Everything that turns in a servo motor sits on this part. Positions run rearward from the mounting face.
- Output: 15.875 mm (+0/−0.013) for a hub, end at −50.8 mm, key 4.76 mm square and 35 mm long. The hub must stop clear of the flange's pilot, which reaches −3.18 mm.
- Lip seal for 19 mm, from −2.2 to 4.8 mm.
- Bearings: 20 mm bore at 11 to 25 mm, with a 1.2 mm retaining ring in front; 17 mm bore at 227 to 239 mm.
- Rotor core and end discs: 24 mm bore, shrunk on, 60 to 182 mm; 3 × 12 mm key centred at 170 mm.
- Resolver rotor: 12.7 mm bore, 250 to 277 mm; 3 × 12 mm key at 263.5 mm, then an M12 × 1 nut.
- Stub of 9.5 mm to 303 mm.
- All three keys at one angle.
- 400 N across at −25.4 mm, 10.8 N m, 4000 rpm.
- 1,500 a year.

Bearings, rotor and resolver must run true to each other, so the shaft is turned from C45 bar and all seats are ground between the same centres.

The largest diameter is a 27 mm shoulder from 25 to 60 mm. From there the steps fall towards both ends, so every part slides over the smaller seats to its own. The rotor seat is 24.04 mm for the shrink fit. The seal's land starts at −4.5 mm, and its shoulder stops a hub 1.3 mm in front of the pilot.

The retaining ring's groove, 19 mm across, is a sharp notch: 400 × 36.4 = 14,600 N mm gives 22 MPa before the notch effect. At its shoulder, the 15.87 mm end sees 21 MPa in bending and 14 MPa in torsion. C45 has ample strength for both.

The output keyway is open at the front. All three keyways lie on one side, which ties the poles to the resolver.

CAD program (FreeCAD, mm):

```python
"""Shaft."""

import math
import FreeCAD as App
import Part
from FreeCAD import Vector

DRAFT = 1
LEAD_IN = 0.5
SEAT_PLAY = 0.02
SEAL_BORE = 19
SHELL_X = 16
SHELL_L = 210
HOUSING_X = SHELL_X + SHELL_L
HUB_END = 36
STACK_X = 64
SHEET_T = 0.5
SHEETS = 228
STACK_L = SHEETS * SHEET_T
CORE_BORE = 24
PRESS = 0.04
CORE_KEY_X = STACK_X + STACK_L - 8
DISC_T = 4
FRONT_BEARING, FRONT_BEARING_X = (20, 47, 14, 28.6), 11
REAR_BEARING, REAR_BEARING_X = (17, 40, 12, 24.4), HOUSING_X + 1
BEARING_GRIP = 0.005  # the middle of a k5 journal
KEEPER_X = FRONT_BEARING_X + FRONT_BEARING[2]
CIRCLIP_GROOVE_D = 19
CIRCLIP_GROOVE_W = 1.3
RESOLVER_L = 27
RESOLVER_RIM_L = 12
RESOLVER_BORE = 12.7
RESOLVER_X = HOUSING_X + HUB_END - RESOLVER_RIM_L
SMALL_KEY = 3
SMALL_KEY_L = 12
SMALL_KEY_DEPTH = 1.8
SHAFT_D, SHAFT_OUT = 15.87, 50.8
KEY_W = 4.76
KEY_GRIP = 0.02
KEYWAY_L = 36.5
KEYWAY_DEPTH = 2.75
SEAL_LAND_X, JOURNAL_X, SHOULDER_D, WAIST_D, NECK_D = -4.5, 7, 27, 22, 16.5  # a hub stops on the seal land's shoulder, clear of the pilot
NUT_THREAD = 12
NUT_THREAD_L = 13
THREAD_RELIEF_D = 10.4
THREAD_RELIEF_W = 2
STUB_D, SHAFT_END_X, CENTRE_D = 9.5, 303, 4
NUT_X = RESOLVER_X + RESOLVER_L


def slope(length, angle=DRAFT):
    return length * math.tan(math.radians(angle))


def half_section(points):
    """The half section of a round piece, from corners (r, z), (r, z, "C", chamfer) or (r, z, "R", radius).

    Chamfered and rounded corners are square."""
    corners = [Vector(p[0], 0, p[1]) for p in points]
    edges = []
    ends = []  # where the outline enters and leaves each corner
    for i, (r, z, *edge) in enumerate(points):
        corner = corners[i]
        if not edge:
            ends.append((corner, corner))
            continue
        kind, size = edge
        to_last = (corners[i - 1] - corner).normalize() * size
        to_next = (corners[(i + 1) % len(corners)] - corner).normalize() * size
        start, end = corner + to_last, corner + to_next
        ends.append((start, end))
    for i, (start, end) in enumerate(ends):
        if len(points[i]) > 2:
            kind, size = points[i][2:]
            if kind == "C":
                edges.append(Part.LineSegment(start, end).toShape())
            else:
                middle = start + end - corners[i]
                on_arc = middle + (corners[i] - middle).normalize() * size
                edges.append(Part.Arc(start, on_arc, end).toShape())
        edges.append(Part.LineSegment(end, ends[(i + 1) % len(ends)][0]).toShape())
    return Part.Face(Part.Wire(edges))


def ring_section(bore, d, z0, z1):
    return half_section([(bore / 2, z0), (d / 2, z0), (d / 2, z1), (bore / 2, z1)])


def revolved(section):
    return section.revolve(Vector(0, 0, 0), Vector(0, 0, 1), 360)


def keyway(floor, middle, length, width, height):
    """A round-ended slot along the shaft, from its floor outwards along x."""
    r = width / 2
    z0, z1 = middle - length / 2 + r, middle + length / 2 - r
    outline = Part.Wire([
        Part.LineSegment(Vector(floor, r, z0), Vector(floor, r, z1)).toShape(),
        Part.Arc(Vector(floor, r, z1), Vector(floor, 0, z1 + r), Vector(floor, -r, z1)).toShape(),
        Part.LineSegment(Vector(floor, -r, z1), Vector(floor, -r, z0)).toShape(),
        Part.Arc(Vector(floor, -r, z0), Vector(floor, 0, z0 - r), Vector(floor, r, z0)).toShape(),
    ])
    return Part.Face(outline).extrude(Vector(height, 0, 0))


ROTOR_SEAT_X = STACK_X - DISC_T
ROTOR_SEAT_END = STACK_X + STACK_L + DISC_T + 1
SHAFT_FRONT = [(SHAFT_D / 2, -SHAFT_OUT, "C", 0.8), (SHAFT_D / 2, SEAL_LAND_X, "R", 0.5), (SEAL_BORE / 2 - 0.6, SEAL_LAND_X), (SEAL_BORE / 2, SEAL_LAND_X + 1.2),
               (SEAL_BORE / 2, JOURNAL_X), ((FRONT_BEARING[0] + BEARING_GRIP) / 2, JOURNAL_X + 1), ((FRONT_BEARING[0] + BEARING_GRIP) / 2, KEEPER_X),
               (SHOULDER_D / 2, KEEPER_X, "C", LEAD_IN)]
SHAFT_REAR = [(STUB_D / 2, SHAFT_END_X, "C", LEAD_IN), (STUB_D / 2, NUT_X + NUT_THREAD_L), (NUT_THREAD / 2, NUT_X + NUT_THREAD_L, "C", 0.8),
              (NUT_THREAD / 2, NUT_X - 0.5), ((RESOLVER_BORE - SEAT_PLAY) / 2, NUT_X - 1.2), ((RESOLVER_BORE - SEAT_PLAY) / 2, RESOLVER_X),
              (NECK_D / 2, RESOLVER_X, "C", 0.3), (NECK_D / 2, REAR_BEARING_X + REAR_BEARING[2] + 1.5), ((REAR_BEARING[0] + BEARING_GRIP) / 2, REAR_BEARING_X + REAR_BEARING[2] + 0.5),
              ((REAR_BEARING[0] + BEARING_GRIP) / 2, REAR_BEARING_X), (WAIST_D / 2, REAR_BEARING_X, "C", LEAD_IN), (WAIST_D / 2, ROTOR_SEAT_END + 3),
              ((CORE_BORE + PRESS) / 2, ROTOR_SEAT_END), ((CORE_BORE + PRESS) / 2, ROTOR_SEAT_X), (SHOULDER_D / 2, ROTOR_SEAT_X, "C", 0.3)]
RESOLVER_KEY_X = RESOLVER_X + RESOLVER_L / 2
SMALL_KEYWAYS = [(RESOLVER_KEY_X, RESOLVER_BORE), (CORE_KEY_X, CORE_BORE)]  # the middle, and the seat's diameter

centre = slope(CENTRE_D / 2, 60)
shaft = revolved(half_section([(0, centre - SHAFT_OUT), (CENTRE_D / 2, -SHAFT_OUT), *SHAFT_FRONT, *SHAFT_REAR[::-1], (CENTRE_D / 2, SHAFT_END_X), (0, SHAFT_END_X - centre)]))
shaft = shaft.cut(revolved(ring_section(CIRCLIP_GROOVE_D, SHOULDER_D, FRONT_BEARING_X - CIRCLIP_GROOVE_W, FRONT_BEARING_X)))
shaft = shaft.cut(revolved(ring_section(THREAD_RELIEF_D, SHOULDER_D, NUT_X - 0.5, NUT_X - 0.5 + THREAD_RELIEF_W)))
shaft = shaft.cut(keyway(SHAFT_D / 2 - KEYWAY_DEPTH, -SHAFT_OUT, 2 * KEYWAY_L, KEY_W - KEY_GRIP, KEY_W))
for x, seat in SMALL_KEYWAYS:
    shaft = shaft.cut(keyway(seat / 2 - SMALL_KEY_DEPTH, x, SMALL_KEY_L, SMALL_KEY - KEY_GRIP, SMALL_KEY))

result = shaft.removeSplitter()
Part.show(result)
```
